- This brick carries the crankshafts of a walking toy robot. We need 20,000 a year.
- Datum: middle of its sole. It stands on a row of twelve studs, 4.8 mm across and 1.7 high, 8 mm apart, and offers the same row on top, 9.6 mm up.
- Cross axles, 4.8 mm over their rounded tips, run through it 5.8 mm above the sole, at −40, −16, +8 and +32 mm along it. Other builds use every place midway between two studs.
- Some axles have a head 6.0 mm across and 0.7 thick that must lie below the side face.
- Gear hubs turn 4.1 mm from its centreline on one side. Another brick butts against one end.
- The axles turn at 90 rpm, dry. While the robot walks, one of them can pull up with 9 N.

Two jobs meet here: holding on to studs and serving as a dry bearing. ABS suits the first and is acceptable for the second at 90 rpm. 9 N on one arm tip of the axle, 1.8 × 6.2 mm, is 0.8 MPa, though a leaning axle will load the edges more and wear them.

The brick is injection moulded, 95.8 × 7.8 × 9.6 mm. Eleven holes stand midway between the studs. Each is 4.9 mm in its middle and opens slightly toward both faces, since two slides carry the core pins and meet there. Counterbores of 6.2 × 0.8 mm swallow the axle heads.

The brick is hollow up to 4.6 mm, with a round sleeve of 3.5 mm radius left about each hole. Bores of 2.9 mm in the studs take out more thick plastic, which would sink. The 1.55 mm side walls grip the studs below by 0.1 mm.

The model, in CadQuery:

```python
"""Holed brick 1x12."""

import math
import cadquery as cq

MODULE, PLAY = 8, 0.2
PLATE_H, BRICK_H, ROOF = 3.2, 9.6, 1.2
STUD_D, STUD_H = 4.8, 1.7
STUD_BORE = 2.9  # 3.2 would leave walls too thin to fill
HOLE_D, COUNTERBORE_D, COUNTERBORE_H, HOLE_Z = 4.9, 6.2, 0.8, 5.8
STUD_GRIP, TUBE_GRIP = 0.1, 0.02  # interference between studs and the walls, which spring, and the tubes, which hardly do
LEAD_IN = 0.3
DRAFT, CORE_DRAFT = 0.5, 0.7
CORE_SLOPE = math.tan(math.radians(CORE_DRAFT))
SOCKET_H = PLATE_H - ROOF
POST_D = MODULE - STUD_D + TUBE_GRIP


def span(studs):
    """Outside length of a piece of so many modules."""
    return studs * MODULE - PLAY


def socket_span(studs):
    """Between the walls that grip a row of studs."""
    return (studs - 1) * MODULE + STUD_D - STUD_GRIP


def stud_socket(studs):
    """Cutter for the socket under a single row, with posts left standing between studs."""
    return (
        cq.Workplane("XY")
        .rect(socket_span(1), socket_span(studs))
        .rarray(MODULE, MODULE, 1, studs - 1)
        .circle(POST_D / 2)
        .extrude(SOCKET_H)
    )


def pin_hole(length):
    """Cutter for a pin hole with a counterbore at each end, along z about the origin."""
    end = length / 2 + COUNTERBORE_H
    floor = length / 2 - COUNTERBORE_H
    floor_r = COUNTERBORE_D / 2 - 2 * COUNTERBORE_H * CORE_SLOPE
    hole_r = HOLE_D / 2 + floor * CORE_SLOPE
    return (
        cq.Workplane("XZ")
        .polyline([
            (0, -end),
            (COUNTERBORE_D / 2, -end),
            (floor_r, -floor),
            (hole_r, -floor),
            (HOLE_D / 2, 0),
            (hole_r, floor),
            (floor_r, floor),
            (COUNTERBORE_D / 2, end),
            (0, end),
        ])
        .close()
        .revolve(360, (0, 0), (0, 1))
    )


studs = 12

room_h, sleeve_r, stud_bore_h = 4.6, 3.5, 3

room = (
    cq.Workplane("XY", origin=(0, 0, SOCKET_H))
    .rect(socket_span(1), socket_span(studs))
    .extrude(room_h - SOCKET_H, taper=CORE_DRAFT)
)
pin_holes = cq.Workplane("YZ", origin=(0, 0, HOLE_Z)).rarray(MODULE, MODULE, studs - 1, 1)
sleeves = pin_holes.circle(sleeve_r).extrude(socket_span(1) / 2 + 0.5, both=True)

post = cq.Solid.makeCone(POST_D / 2, POST_D / 2 + SOCKET_H * CORE_SLOPE, SOCKET_H)
posts = (
    cq.Workplane("XY", origin=(0, 0, SOCKET_H))
    .rarray(MODULE, MODULE, 1, studs - 1)
    .eachpoint(lambda loc: post.moved(loc), True)
)

pin_cutter = pin_hole(span(1)).val()
pin_cutters = (
    cq.Workplane("YZ", origin=(0, 0, HOLE_Z))
    .rarray(MODULE, MODULE, studs - 1, 1)
    .eachpoint(lambda loc: pin_cutter.moved(loc), True)
)

top_studs = (
    cq.Workplane("XY", origin=(0, 0, BRICK_H))
    .rarray(MODULE, MODULE, 1, studs)
    .circle(STUD_D / 2)
    .extrude(STUD_H)
)

stud_bore = cq.Solid.makeCone(STUD_BORE / 2 - stud_bore_h * CORE_SLOPE, STUD_BORE / 2, stud_bore_h)
stud_bores = (
    cq.Workplane("XY", origin=(0, 0, BRICK_H + STUD_H - stud_bore_h))
    .rarray(MODULE, MODULE, 1, studs)
    .eachpoint(lambda loc: stud_bore.moved(loc), True)
)

result = (
    cq.Workplane("XY")
    .rect(span(1), span(studs))
    .extrude(BRICK_H, taper=DRAFT)
    .cut(room)
    .union(sleeves)
    .cut(stud_socket(studs))
    .union(posts)
    .cut(pin_cutters)
    .union(top_studs)
    .edges(">Z")
    .chamfer(LEAD_IN)
    .cut(stud_bores)
)
```
